Forty hubs a year are needed to join a robot's gearmotors to their track sprockets. All distances are from the motor's mounting face, in mm.

The motor shaft is 8 in diameter and ends at 20, with a flat 3 from its axis from 5 onward. A side plate reaches out to 5. On it lies a ring with a 19.5 bore, up to 6.5.

The sprocket is two discs, back to back, from 7 to 39. They have 16 bores with a flat 7 from the axis, and a well 20 in diameter and 6 deep in each outer face. They must be held endways at exactly this place, because their teeth run in fixed lanes of the track. The first disc has a slot for a hexagon key at 9.6, on the side of the flat.

Peak torque is 1.8 N·m, with 76 N of pull across the shaft. Students must be able to take it off.

I let the shaft itself set the position. The bore is 14.2 mm deep, and the shaft's end stops on its floor, so the hub always starts 5.8 mm from the motor's face. Its 18 mm flange fits inside the ring there and ends at 13 mm, on the floor of the first disc's well.

The body is 15.94 mm in diameter with a milled flat, which turns both discs. It ends 0.3 mm short of the second disc's well floor, so a washer under an M6 end screw clamps the discs and not the hub.

An M4 set screw bears on the shaft's flat. It sits in the flange, where the wall is 5 mm thick, in line with the disc's key slot. The flange is 7.2 mm long to leave metal on both sides of that thread.

Aluminium 6061-T6 turns easily and holds both threads. The bore is reamed to 8 mm to keep the sprocket true.

The part in CadQuery (millimetres):

```python
"""Drive hub. z = 0 is its motor end, 5.8 from the motor's mounting face, and +z points away from the motor.

Names in _Y are distances from the robot's middle; the motor's mounting face lies at INNER_Y.
"""

import cadquery as cq

SPROCKET_W = 16
SPROCKET_WELL = (20, 6)  # takes the hub's flange or the end washer
DISC_GAP = 2  # between a disc and its plate
PLY = 5
DECK = 270
INNER_Y = DECK / 2
BAY_Y = INNER_Y + PLY
FLAT_PLAY = 0.1
CHAMFER = 0.5
SHAFT_D = 8
SHAFT_L = 20
HUB_BORE = 16
HUB_D = HUB_BORE - 0.06
HUB_FLAT = 7
HUB_FLANGE = (18, 7.2)
HUB_L = HUB_FLANGE[1] + 2 * (SPROCKET_W - SPROCKET_WELL[1]) - 0.3
HUB_SCREW_Z = 3.8
SPROCKET_Y = BAY_Y + DISC_GAP
HUB_Y = SPROCKET_Y + SPROCKET_WELL[1] - HUB_FLANGE[1]
HUB_BORE_L = INNER_Y + SHAFT_L - HUB_Y  # the shaft's end stops on the bore's floor, which puts the teeth in the belt's lanes

flange, body = HUB_FLANGE[0] / 2, HUB_D / 2
hub = (
    cq.Workplane("XZ")  # reamed for the motor's shaft from one end, tapped M6 from the other
    .polyline([
        (SHAFT_D / 2 + CHAMFER, 0), (flange, 0), (flange, HUB_FLANGE[1]), (body, HUB_FLANGE[1]), (body, HUB_L - CHAMFER), (body - CHAMFER, HUB_L),
        (3, HUB_L), (3, HUB_BORE_L), (SHAFT_D / 2 - 0.1, HUB_BORE_L), (SHAFT_D / 2, HUB_BORE_L - CHAMFER), (SHAFT_D / 2, CHAMFER),
    ])
    .close()
    .revolve(360, (0, 0, 0), (0, 1, 0))
)
flat = cq.Workplane("XY", origin=(HUB_FLAT - FLAT_PLAY, 0, HUB_FLANGE[1])).box(HUB_D, HUB_D, HUB_L, centered=(False, True, False))
# M4 set screw, on the flat's side and so in line with the disc's key way
screw = cq.Workplane("YZ", origin=(0, 0, HUB_SCREW_Z)).circle(2).extrude(flange + 1)

result = hub.cut(flat).cut(screw)
```
